A robot's rubber hand needs a stiff insert that ties it to the forearm.

- Datum: the end of the forearm's cuff, with the hand in front of it.
- The cuff has a slot 20.4 mm wide and 8.4 mm high. Behind it, screw posts with an 8 mm gap clamp the insert with two M3 screws, 10 and 24 mm behind the datum.
- The rubber is moulded round the insert. The palm is about 80 mm wide and 27 mm thick where the fingers begin, 86 mm ahead of the datum. The fingers must stay soft.
- Load: 2 kg, carried 60 mm ahead of the datum, in any direction.
- The same insert serves left and right hands.
- Yearly need: 8,000.

The worst section is at the front screw hole. The moment there is 19.6 N x 70 mm = 1.4 N m, and on the remaining 16.6 x 8 mm it makes about 8 MPa. Strength is no problem, so the part can be the simplest possible: a length of flat aluminium 6061-T6 bar, sawn off and drilled three times.

The 20 x 8 mm section fits the cuff's slot and fills the gap between the posts, so the screws clamp metal on metal.

It runs 84 mm into the hand. That stiffens the whole palm but stops 2 mm short of the fingers, which stay soft, and leaves roughly 9 mm of rubber above and below. At the other end it goes 32 mm into the forearm, 8 mm past the second hole. The screw holes are 3.4 mm, with clearance for M3.

On a smooth bar only friction would keep the rubber in place, and a forward pull of 19.6 N might draw the hand off. So a third hole, 8 mm across, goes through the bar's thickness on the centre line, 60 mm ahead of the datum. The rubber fills it and locks the hand: sheared at both faces of the bar, 2 x 50 mm², it carries about 0.2 MPa, which is little for moulded rubber.

The model, in CadQuery:

```python
"""Hand core."""

import cadquery as cq

CLEAR = {2: 2.4, 2.5: 2.9, 3: 3.4, 4: 4.5, 5: 5.5}
HAND_CORE, HAND_BOLTS = (20, 8, -32, 84), (-24, -10)  # wide, thick, from, to
HAND_LOCK = (60, 8)  # the hole that the rubber fills: place and diameter


def make_hand_core():
    return (
        cq.Workplane("YZ", origin=(HAND_CORE[2], 0, 0))
        .rect(*HAND_CORE[:2])
        .extrude(HAND_CORE[3] - HAND_CORE[2])
        .copyWorkplane(cq.Workplane("XY", origin=(0, 0, HAND_CORE[1] / 2)))
        .pushPoints([(u, 0) for u in HAND_BOLTS])
        .hole(CLEAR[3])
        .copyWorkplane(cq.Workplane("XY", origin=(HAND_LOCK[0], 0, HAND_CORE[1] / 2)))
        .hole(HAND_LOCK[1])
    )


result = make_hand_core()
```
